Four depth cameras sit on top of a robot's head, and their images are merged. Whatever holds them must keep their angles through years of nodding and knocks. Make five a year.

Heights are from the head's flat top, and x = 0 is on its middle axis, with forward negative.
- Head: four M4 screws on a 36 mm circle round that axis, at 45° to x. Leave the cable slots free, at x = -21 to -3 and y = ±34 to ±42.
- Cameras: 99 × 20 × 23 mm, 72 g each, two to a side in rows at 18.5 and 52.5 mm. Each side looks 10° outward.
- Each camera has two M3 threads in its back, 45 mm apart, that take only 3 mm of screw. Its plug is in the middle of its back.
- Side plates: M3 at y = ±102; x = -34 at heights 9 and 50.5, x = -21 at heights 9 and 59.5.

Merged images need angles that don't drift. Brackets bolted together could slip after a knock, so I mill the carrier in one piece from 6061. At five a year the wasted stock is acceptable.

It is an upright wall, 66.5 mm high and 7 mm thick, with two wings swept back 10°. Two short legs at the ends carry the side plates' threads. The wall's thickness sets the screws: an M3x10 through 7 mm leaves 3 mm in the camera, exactly its limit. But a screw may be 0.3 mm longer than its nominal length, and would then bottom before it clamps the camera. So each gets a 0.5 mm washer under its head, which leaves 2.5 mm in the camera, or five turns of thread.

Each camera has a 14 mm hole behind its plug, so the lead goes straight back.

The foot is 6 mm thick and 48 mm wide. It reaches back over the head's four screws, and stays clear of the cable slots that begin at y = ±34.

Inner corners between wall, legs and foot have an 8.5 mm radius, so that a 16 mm cutter can reach down the full height.

CAD program (CadQuery, mm):

```python
"""Camera carrier. x and y are the brief's; the head's flat top, from which the brief measures heights, is at z = 109.5."""

import math
import cadquery as cq

CLEAR = {3: 3.4, 4: 4.5}
HEAD_Z = (44, 109.5)
DEPTH_CAMERA, DEPTH_ROWS, DEPTH_SCREWS, DEPTH_FAN = (99, 20, 23), (128, 162), 45, 10
CARRIER_X, CARRIER_HALF, CARRIER_T, CARRIER_TOP, CARRIER_LEG, CARRIER_FOOT, HEAD_CIRCLE = -62, 102, 7, 176, 28, 6, 36


def sin(a):
    return math.sin(math.radians(a))


def cos(a):
    return math.cos(math.radians(a))


def pairs(xs, ys):
    return [(x, y) for x in xs for y in ys]


def wing(side):
    """The front face of one wing of the carrier; z looks out of it and y is up."""
    middle = DEPTH_CAMERA[0] / 2 + 2
    return cq.Plane(
        origin=(CARRIER_X + middle * sin(DEPTH_FAN), side * middle * cos(DEPTH_FAN), 0),
        xDir=(-side * sin(DEPTH_FAN), -cos(DEPTH_FAN), 0),
        normal=(-cos(DEPTH_FAN), side * sin(DEPTH_FAN), 0),
    )


WING_END = CARRIER_X + CARRIER_HALF * sin(DEPTH_FAN) / cos(DEPTH_FAN)
CHEEK_SCREWS = [(WING_END + 10, HEAD_Z[1] + 9), (WING_END + 10, CARRIER_TOP - 16), (WING_END + CARRIER_LEG - 5, HEAD_Z[1] + 9), (WING_END + CARRIER_LEG - 5, CARRIER_TOP - 7)]


def carrier_wall(height):
    back, end = CARRIER_X + CARRIER_T / cos(DEPTH_FAN), WING_END + CARRIER_LEG
    half = [(WING_END, CARRIER_HALF), (end, CARRIER_HALF), (end, CARRIER_HALF - CARRIER_T), (back + (CARRIER_HALF - CARRIER_T) * sin(DEPTH_FAN) / cos(DEPTH_FAN), CARRIER_HALF - CARRIER_T)]
    return (
        cq.Workplane("XY", origin=(0, 0, HEAD_Z[1]))
        .polyline([(CARRIER_X, 0), *[(x, -y) for x, y in half], (back, 0), *half[::-1]])
        .close()
        .extrude(height)
        .edges("|Z")
        .filter(lambda e: abs(e.Center().y) < CARRIER_HALF - 1 and back - 0.1 < e.Center().x < end - 1)
        .fillet(8.5)
    )


def carrier_foot():
    plate = (
        cq.Workplane("XY", origin=(CARRIER_X + 5, 0, HEAD_Z[1]))
        .box(15 - CARRIER_X, 48, CARRIER_FOOT, centered=(False, True, False))
        .edges("|Z and >X")
        .fillet(2)
    )
    return (
        carrier_wall(CARRIER_FOOT)
        .union(plate)
        .edges("|Z")
        .filter(lambda e: abs(abs(e.Center().y) - 24) < 0.01 and e.Center().x < CARRIER_X + 14)
        .fillet(8.5)
    )


carrier = carrier_foot().union(carrier_wall(CARRIER_TOP - HEAD_Z[1]))

# Head screws
carrier = carrier.cut(
    cq.Workplane("XY", origin=(0, 0, HEAD_Z[1]))
    .polarArray(HEAD_CIRCLE / 2, 45, 360, 4)
    .circle(CLEAR[4] / 2)
    .extrude(CARRIER_FOOT)
)

# Camera screws and plugs, through each wing
for side in (1, -1):
    screws = (
        cq.Workplane(wing(side))
        .pushPoints(pairs((-DEPTH_SCREWS / 2, DEPTH_SCREWS / 2), DEPTH_ROWS))
        .circle(CLEAR[3] / 2)
        .extrude(-CARRIER_T - 1)
    )
    plugs = (
        cq.Workplane(wing(side))
        .pushPoints(pairs((0,), DEPTH_ROWS))
        .circle(14 / 2)
        .extrude(-CARRIER_T - 1)
    )
    carrier = carrier.cut(screws).cut(plugs)

# M3 threads, through both cheeks
carrier = carrier.cut(
    cq.Workplane("XZ")
    .pushPoints(CHEEK_SCREWS)
    .circle(3 / 2)
    .extrude(CARRIER_HALF + 1, both=True)
)

result = carrier
```
